In the shoulder of a SCARA robot, this part joins the servo motor, the strain wave reducer and the cast base, and keeps the reducer's grease in. With z from the motor's mounting face, the motor comes from below (70 pilot 3 high, four M5 on 90), the base's top face lies at z 3 round a 108 bore (eight M5 on 121), and the reducer's face must lie at z 15 (110 outside, twelve M4 on 102, its own seal at 90 to 93); the arm turns above z 20 and is 120 across, and a 2.5 mm gauge blade held in the groove in its side, 2.5 wide and 1.5 deep, must find the zero position. It passes on 190 N m of tilt and 178 N m of torque, stays in view in a clean room, and is needed 400 times a year.

Three round fits must share one axis, so this is a turned ring of 6061, drilled and tapped from both faces and then plated.

- A spigot of 107.85 mm centres it in the base. A 110 mm register, 2 mm deep, centres the reducer, and a 70 mm bore takes the motor's pilot.
- It is 17 mm high: the reducer's seat at 15 plus the register. That leaves 3 mm below the arm.
- The outside is 133 mm, so that the counterbores for the base screws, 9 mm wide on 121, stay inside the rim. They are 5.5 mm deep and sink the 5 mm heads.
- The motor's threads lie under the reducer's seal. They are blind, ending more than 2 mm below the seat, so no grease follows them.
- A groove 2 mm wide and 1.2 deep round the pilot squeezes a 1.5 mm O-ring by a fifth.
- A slot in the top, 2.5 wide and 1.5 deep, takes the gauge blade.

The model, in CadQuery:

```python
"""J1 ring."""

import math

import cadquery as cq

PITCH = {3: 0.5, 4: 0.7, 5: 0.8, 6: 1.0, 8: 1.25, 10: 1.5}  # ISO metric coarse
CLEAR = {3: 3.4, 4: 4.5, 5: 5.5, 6: 6.6, 8: 9.0, 10: 11.0}  # ISO 273 medium
DRILL_POINT = 0.3  # height of a 118 degree point, in diameters
LEAD_IN = 0.5

ZERO_MARK = (2.5, 1.5)  # width, depth; at zero one gauge blade enters both this ring's slot and the arm's groove
MOTOR_PILOT, MOTOR_PCD = 70, 90
GEAR_OUTSIDE, GEAR_FIXING_PCD = 110, 102
FIXING_SCREWS = 12
REGISTER = 2
GROOVE_DEPTH = 1.2
GROOVE_W = 2
BASE_BORE = 108
RING_SCREW, RING_SCREWS, RING_PCD = 5, 8, 121
RING_D, RING_H, RING_SPIGOT, RING_PLAY = 133, 17, 3, 0.15
RING_SEAT = RING_H - REGISTER
RING_SECTION = [
    (MOTOR_PILOT / 2, GROOVE_DEPTH, 0.3),
    (MOTOR_PILOT / 2 + GROOVE_W, GROOVE_DEPTH),
    (MOTOR_PILOT / 2 + GROOVE_W, 0),
    ((BASE_BORE - RING_PLAY) / 2, 0, LEAD_IN),
    ((BASE_BORE - RING_PLAY) / 2, RING_SPIGOT),
    (RING_D / 2, RING_SPIGOT, LEAD_IN),
    (RING_D / 2, RING_H, 1),
    (GEAR_OUTSIDE / 2, RING_H, LEAD_IN),
    (GEAR_OUTSIDE / 2, RING_SEAT),
    (MOTOR_PILOT / 2, RING_SEAT, LEAD_IN),
]
SHOULDER_R = 60


def chamfered(section):
    """A half section (r, z, chamfer) as its plain corners."""
    corners = []
    for before, (r, z, *edge), after in zip([section[-1], *section], section, [*section[1:], section[0]]):
        for a, b, *_ in (before, after) if edge else ():
            part = edge[0] / math.hypot(a - r, b - z)
            corners.append((r + (a - r) * part, z + (b - z) * part))
        if not edge:
            corners.append((r, z))
    return corners


def upright(points):
    """A half section (r, z) turned about the z axis."""
    return cq.Workplane("XZ").polyline(points).close().revolve(360, (0, 0), (0, 1))


def tapped(d, depth):
    """What the drill and the tap take away, from the mouth at the origin along +z."""
    r, core = d / 2, (d - PITCH[d]) / 2
    drilled = depth + 2 * PITCH[d]
    tip = drilled + 2 * core * DRILL_POINT
    return upright([(0, 0), (r, 0), (r, depth), (core, depth), (core, drilled), (0, tip)]).val()


gear_tap = tapped(4, 7.5)
gear_taps = (
    cq.Workplane(cq.Plane(origin=(0, 0, RING_SEAT), xDir=(1, 0, 0), normal=(0, 0, -1)))
    .polarArray(GEAR_FIXING_PCD / 2, 0, 360, FIXING_SCREWS)
    .eachpoint(lambda loc: gear_tap.moved(loc), True)
)

motor_tap = tapped(5, 9.5)
motor_taps = (
    cq.Workplane("XY")
    .polarArray(MOTOR_PCD / 2, 45, 360, 4)
    .eachpoint(lambda loc: motor_tap.moved(loc), True)
)

# A slot along x that reaches from start to end
start, end = SHOULDER_R - ZERO_MARK[1], RING_D / 2 + 3
zero_mark = (
    cq.Workplane("XY", origin=((start + end) / 2, 0, RING_H))
    .slot2D(end - start, ZERO_MARK[0])
    .extrude(-ZERO_MARK[1])
)

ring = (
    upright(chamfered(RING_SECTION))
    .copyWorkplane(cq.Workplane("XY", origin=(0, 0, RING_H)))
    .polarArray(RING_PCD / 2, 22.5, 360, RING_SCREWS)
    .cboreHole(CLEAR[RING_SCREW], 9, 5.5)
    .cut(gear_taps)
    .cut(motor_taps)
    .cut(zero_mark)
)

result = ring
```
